A cleaning robot trails a drying beam on an arm. This part joins the two, lets the beam roll 2° each way, and sets its tilt. 200 a year.

Datum: the roll axis, where a 20 mm pin leaves your front face towards the arm; y runs back, z up. The pin is fixed in your part. The arm's end plate, 88 mm wide, has its underside at z +16 and can serve as the roll stop.

The beam's top lies at z −81. It has M8 threads at x ±52, y 90, for hand knobs. The beam must come off without tools, and slip out rearwards if it snags. Its tilt must be adjustable, and stay as set when the beam is taken off and put back. A suction cuff, 46 mm across, rises from the beam at y 137.

A foot on the beam at y 120 presses with 150 N. Constantly wet.

The pin needs an upright face and the beam a level one, so I bend one 8 mm plate of 304 into an L, with a 12 mm inner radius. It is laser-cut, and the pin's hole is reamed.

The upright is 100 mm wide. Two 12 mm stop pins sit 36 mm to each side of the axis, 1.3 mm under the arm's plate, which gives the 2°.

The foot widens to 156 mm and hangs 3 mm over the beam. In that gap, four M6 set screws at x ±68 press on the beam while the knobs pull it up, so they fix its tilt. An M6 nut on top locks each screw, so the setting stays while the beam is off. The knobs sit in 8.6 mm slots that are open at the back: loosened or snagged, the beam slides out. The rear edge is notched in the middle to clear the suction cuff.

At the bend, 150 N × 112 mm over 100 × 8²/6 = 1,067 mm³ gives 16 MPa.

CAD program (CadQuery, mm):

```python
"""Beam carrier. It rolls on the arm, so that the beam follows the floor. The knobs draw the beam against four screws, which set its tilt.
The brief's datum lies at (0, 700, 143) here; the axes point the same way."""

import math

import cadquery as cq

SIDES = (1, -1)
PLATE = 8
DECK_T = 4
ROLL = 2
STOP_D = 12
ARM_TOP = 167
CARRIER_Y = 700
TILT_GAP = 3
KINGPIN_D = 20
BOSS_D = 32
BLADE_H = 58
BEAM_TOP = BLADE_H + DECK_T
KNOB_AT = (52, 790)


def symmetric(half):
    return [*half, *((-x, y) for x, y in reversed(half) if x)]


ROLL_AXIS = cq.Workplane("XZ", origin=(0, CARRIER_Y, ARM_TOP - PLATE - BOSS_D / 2))
roll, stop_x, stop_y = math.radians(ROLL), 36, (BOSS_D - STOP_D) / 2
ROLL_STOPS = [
    (s * (stop_x * math.cos(roll) + stop_y * math.sin(roll)), stop_y * math.cos(roll) - stop_x * math.sin(roll))
    for s in SIDES
]
TILT_SCREWS = [(s * (KNOB_AT[0] + 16), KNOB_AT[1] + y) for s in SIDES for y in (-16, 16)]

foot, back, screw = BEAM_TOP + TILT_GAP, TILT_SCREWS[1][1] + 8, TILT_SCREWS[0]
bend = 2.5 * PLATE  # outer radius

half = [
    (50, CARRIER_Y - 10),
    (50, 745),
    (screw[0] + 10, screw[1] - 8),
    (screw[0] + 10, back),
    (30, back),
    (16, back - 10),
]
points = symmetric(half)
outline = cq.Sketch().polygon([*points, points[0]]).vertices().fillet(4)

result = (
    cq.Workplane("YZ")
    .moveTo(CARRIER_Y, ARM_TOP)
    .lineTo(CARRIER_Y, foot + bend)
    .tangentArcPoint((CARRIER_Y + bend, foot), relative=False)
    .lineTo(back, foot)
    .lineTo(back, foot + PLATE)
    .lineTo(CARRIER_Y + bend, foot + PLATE)
    .tangentArcPoint((CARRIER_Y + PLATE, foot + bend), relative=False)
    .lineTo(CARRIER_Y + PLATE, ARM_TOP)
    .close()
    .extrude(90, both=True)
    .intersect(cq.Workplane("XY").placeSketch(outline).extrude(200))
    .copyWorkplane(ROLL_AXIS)
    .hole(KINGPIN_D, PLATE)
    .pushPoints(ROLL_STOPS)
    .hole(STOP_D, PLATE)
    .copyWorkplane(cq.Workplane("XY", origin=(0, 0, foot + PLATE)))
    .pushPoints(TILT_SCREWS)
    .hole(6, PLATE)
    # open slots: the beam breaks away if it snags
    .pushPoints([(s * KNOB_AT[0], KNOB_AT[1] + 15) for s in SIDES])
    .slot2D(30 + 8.6, 8.6, 90)
    .cutBlind(-PLATE)
)
```
